This piece carries the upright spindle of a sample carousel.
- Datum: the top face of a 6 mm base plate, on the spindle's axis.
- The plate has a 25 mm hole and three M4 threads on radius 20.
- The spindle is 8 mm and runs in two 608 bearings (22 × 8 × 7). Its shoulder rests on the upper one, 46 mm above the datum.
- A spring and clip on the spindle push the lower bearing's inner ring upwards. That bearing's underside is 3 mm below the datum.
- A pulley turns just under the plate, so nothing may reach below the plate's underside.
- Posts stand around it: stay within radius 26. A roof lies 59 mm up.
- Load: 50 N down on the carousel's rim, 91 mm from the axis, or 4,550 N mm.
- Indoors, slow turning. Yearly need: 400.

Both bearings must share an axis, so they lie in one bore, cut from the top in a single chucking. I turn the housing from 6061 aluminium.

The bore is 21.985 mm, a light press for the outer rings. It ends on a 2 mm lip under the lower bearing. A loose spacer between the outer rings sets their distance, and a 3 mm side hole at mid-height takes a set screw that holds it.

The bearings' middles are 42 mm apart, so the rim load comes to 4,550 / 42 = 108 N on each. A barrel 30 mm across leaves a 4 mm wall, ample for that.

Below the flange, a pilot of 24.96 mm drops into the plate's hole and ends 5 mm down, 1 mm short of the plate's underside. It is turned from soft jaws. The flange is 50 mm across and 5 thick, inside the posts, with three 4.5 mm holes.

The model, in OpenSCAD:

```openscad
// Spindle housing. The origin is on the base's top; both bearings lie in one bore.

$fn = 96;

LOWER_BEARING_Z = 65;
UPPER_BEARING_Z = 107;
BEARING_D = 22;  // 608
BEARING_W = 7;
PILOT_D = 25;
HOUSING_SCREW_R = 20;
BASE_Z = 62;
BASE_T = 6;
BASE_TOP = BASE_Z + BASE_T;
BEARING_PRESS = 0.015;
SPINDLE_HOUSING_H = UPPER_BEARING_Z + BEARING_W - BASE_TOP;
FLANGE_T = 5;
eps = 0.01;

module spindle_housing_profile() {
    top = SPINDLE_HOUSING_H;
    lip = LOWER_BEARING_Z - BASE_TOP;
    r = (BEARING_D - BEARING_PRESS) / 2;
    polygon([
        [9.5, lip - 2], [PILOT_D / 2 - 0.5, lip - 2],
        [PILOT_D / 2 - 0.02, lip - 1.5], [PILOT_D / 2 - 0.02, 0],
        [25, 0], [25, FLANGE_T], [15, FLANGE_T], [15, top],
        [r + 0.5, top], [r, top - 0.5], [r, lip], [9.5, lip]
    ]);
}

module spindle_housing() {
    difference() {
        rotate_extrude() spindle_housing_profile();

        for (a = [90, 210, 330])
            rotate([0, 0, a])
                translate([HOUSING_SCREW_R, 0, -eps])
                    cylinder(r = 2.25, h = FLANGE_T + 2 * eps);

        translate([-15, 0, SPINDLE_HOUSING_H / 2])
            rotate([0, 90, 0])
                cylinder(r = 1.5, h = 12, center = true);
    }
}

spindle_housing();
```
